In a servo motor's holding brake, this disc turns with the shaft and is clamped between two steel plates when the power is off.
- Clamping force 492 N; it must hold 9 N m even with worn or dusty faces.
- Hub: a spline of 18 teeth, root 49 mm, tips 54 mm, teeth 5 mm wide at the root and 3.2 mm at the tip. The disc slides on it and is pushed on from one side.
- Steel plates: 106 mm outside, 56 mm bore, 10 mm spacers between fixed plate and magnet. A 4.8 mm moving plate and a 0.2 mm gap share that length with the disc.
- Three spacers of 7.35 mm stand on a 95 mm circle round the disc.
- The disc must pass over a bearing 47 mm across.
- Released, it runs at up to 3000 rpm.
- 10,000 a year.

I make the whole disc of phenolic friction compound, pressed hot, so no lining has to be bonded to a carrier. The spacers leave room for a radius of 43.8 mm, and the disc takes 43.

Only the outer 10 mm rubs; inside 66 mm both faces are relieved by 0.3 mm. This lifts the mean radius to 38.2 mm, against 36 mm if the plates touched all the way in. Two faces then hold 2 × 492 × 0.4 × 0.0382 = 15 N m at the lining's friction of 0.4, and 9 N m down to 0.24. The pressure is only 0.2 MPa.

The spacers leave 5 mm for the disc, and both tracks are faced to that thickness, since any error goes into the gap. The splined hole follows the hub with at least 0.07 mm of play all round, so the disc floats, and opens by 0.5 mm where the hub enters. It clears the bearing by more than 1 mm all round.

CAD program (build123d, mm):

```python
"""Friction disc. The hub enters its spline by the lead-in at z = 0."""

import math
from build123d import *

LEAD_IN = 0.5
DRAFT = 1.5
DISC_D, DISC_T, TRACK_BORE, DISC_RELIEF = 86, 5, 66, 0.3  # only the outer track rubs
SPLINES = 18
SPLINE_ROOT_D = 49
SPLINE_TIP_D = 54
SPLINE_W = (5, 3.2)
SPLINE_PLAY = 0.07


def polar(d, turn):
    """The point on a circle of diameter d."""
    return d / 2 * math.cos(math.radians(turn)), d / 2 * math.sin(math.radians(turn))


def ring_of(d, count, turn=0):
    return [polar(d, turn + 360 * k / count) for k in range(count)]


def lean(height, angle=DRAFT):
    """What a drafted wall loses over its height."""
    return height * math.tan(math.radians(angle))


def outline(points, plane=Plane.XY):
    """A closed sketch through points; a third number rounds that corner."""
    with BuildSketch() as flat:
        with BuildLine():
            Polyline(*[p[:2] for p in points], close=True)
        make_face()
        for x, y, radius in (p for p in points if len(p) == 3):
            fillet(flat.vertices().sort_by_distance((x, y, 0))[0], radius)
    return plane * flat.sketch


def section(points):
    """Half a section as (radius, z), to be revolved about z."""
    return outline(points, Plane.XZ)


def spline_points(play=0):
    """The brake hub's teeth; with play, the hole in the friction disc."""
    tooth = [(SPLINE_ROOT_D / 2 + play, -SPLINE_W[0] / 2 - play), (SPLINE_TIP_D / 2 + play, -SPLINE_W[1] / 2 - play)]
    tooth += [(x, -y) for x, y in reversed(tooth)]
    return [(c * x - s * y, s * x + c * y) for c, s in ring_of(2, SPLINES) for x, y in tooth]


stock = 0

front, rear, near, far, track = -stock, DISC_T + stock, DISC_RELIEF, DISC_T - DISC_RELIEF, TRACK_BORE / 2
plays = [(near, lean(far - near, 0.5) + LEAD_IN), (near + LEAD_IN, lean(far - near, 0.5)), (far, 0)]
with BuildPart() as disc:
    revolve(section([
        (0, near), (track - DISC_RELIEF, near), (track + stock, front), (DISC_D / 2 - lean(front, 1), front),
        (DISC_D / 2 - lean(rear, 1), rear), (track + stock, rear), (track - DISC_RELIEF, far), (0, far)]), Axis.Z)
    loft([outline(spline_points(SPLINE_PLAY + more), Plane.XY.offset(z)) for z, more in plays], ruled=True, mode=Mode.SUBTRACT)

result = disc.part
```
